This is the tool that enters a tube cap's socket, turns it and carries it away, one of twelve side by side at 9 mm. The socket is a hexagon 3.9 mm across flats and 7 mm deep, and may point any way. Measured from a 1.5 x 6 mm cross pin in the driving shaft, the tip must rest 43 mm below. The shaft is 3.97 mm in diameter and ends 9 mm below the pin. Under it stands a spring, 3.7 mm across and 21.5 mm long at rest, which pushes the tool down. A removable ring, its lower face 12 mm above the pin, must stop the tool after 8.5 mm of upward travel. With that ring pulled, staff change the tool by hand without removing the pin. A stripping bar with 7.8 mm holes slides over it. Torque reaches 0.2 N·m. Supply 3,600 a year, plus spares.

The hexagon and the pin's slots wear, so the bit is stainless 420, turned and milled soft, then hardened, ground and passivated.

The body is 7.2 mm across, which passes the 7.8 mm holes, and the whole bit is 46.5 mm long. Its top lies 3.5 mm above the pin and meets the ring after 8.5 mm. A 4 mm bore, 34 mm deep, holds shaft and spring.

The hexagon is 3.8 mm across flats and 7 mm long. A nose cone starts at 2.4 mm, so a bit out of line stands 1 mm deep in the socket and drops in as it turns. A groove 2.5 mm above the tip takes an O-ring, 2.6 x 0.8 mm. At 4.2 mm outside it grips the 3.9 mm socket and carries the cap.

Two closed slots, 1.6 mm wide, ride on the pin. Two open slots, a quarter turn away, join them through windows 10.5 mm below the pin, 2 mm more than the ring lets the bit rise. The windows cut only two quarters of the wall; the others stay whole.

The part in CadQuery (millimetres):

```python
"""Bit. A hexagon drives the cap, and an O-ring carries it. The cross pin enters by the open slots, turns 90 degrees in the windows and rides up the closed ones.
The removable ring on the driving shaft ends the bit's rise 2 short of the windows: it is pulled to change a bit.
The cross pin's axis lies at z = -16, and the tip points down."""

import math

import cadquery as cq

SPINDLE_BEARING = (4, 7, 2.5)
SPINDLE_END = -25
PIN_Z = -16
PIN_D = 1.5
TIP_Z, BIT_D, BIT_TOP, BIT_SHANK, BIT_NECK_Z, BIT_HEX, BIT_HEX_L = -59, 7.2, -12.5, 4.8, (-48, -45.5), 3.8, 7
UNLOCK = 10.5
SPRING_L = 21.5
GRIP_RING = (2.6, 0.8)
GRIP_RING_Z = TIP_Z + 2.5


def turned(*profile):
    """Revolves (diameter, z) points about z."""
    return (
        cq.Workplane("XZ")
        .polyline([(d / 2, z) for d, z in profile])
        .close()
        .revolve(360, (0, 0, 0), (0, 1, 0))
    )


def slot(plane, length, width, z):
    """An upright slot through the whole bit, centred at z."""
    return cq.Workplane(plane, origin=(0, 0, z)).slot2D(length, width, 90).extrude(BIT_D, both=True)


BIT_BORE, BIT_FLOOR, BIT_SLOT, BIT_WINDOW_Z = SPINDLE_BEARING[0], SPINDLE_END - SPRING_L, PIN_D + 0.1, PIN_Z - UNLOCK + 0.05
BIT_NOSE = [(2.4, TIP_Z), (BIT_SHANK, TIP_Z + 1.6), (BIT_SHANK, BIT_NECK_Z[0]), (BIT_D, BIT_NECK_Z[1])]

bit = turned(
    (0, TIP_Z), *BIT_NOSE, (BIT_D, BIT_TOP - 0.3), (BIT_D - 0.6, BIT_TOP),
    (BIT_BORE + 0.6, BIT_TOP), (BIT_BORE, BIT_TOP - 0.3), (BIT_BORE, BIT_FLOOR), (0, BIT_FLOOR),
)

hexagon = (
    cq.Workplane("XY", origin=(0, 0, TIP_Z))
    .circle(BIT_D)
    .polygon(6, BIT_HEX / math.cos(math.pi / 6))
    .extrude(BIT_HEX_L)
)
grip_groove = (
    cq.Workplane("XY", origin=(0, 0, GRIP_RING_Z - 0.5))
    .circle(BIT_D)
    .circle(GRIP_RING[0] / 2)
    .extrude(1)
)
bit = bit.cut(hexagon).cut(grip_groove)

bit = bit.cut(slot("XZ", UNLOCK + PIN_D, BIT_SLOT, PIN_Z - UNLOCK / 2))
bit = bit.cut(slot("YZ", 20 + BIT_SLOT, BIT_SLOT, BIT_WINDOW_Z + 10))

window = cq.Workplane("XY", origin=(0, 0, BIT_WINDOW_Z)).box(BIT_D, BIT_D, BIT_SLOT, centered=(False, False, True))
for corner in (0, -BIT_D):  # the two other quarters keep their full wall
    bit = bit.cut(window.translate((corner, corner, 0)))

result = bit
```
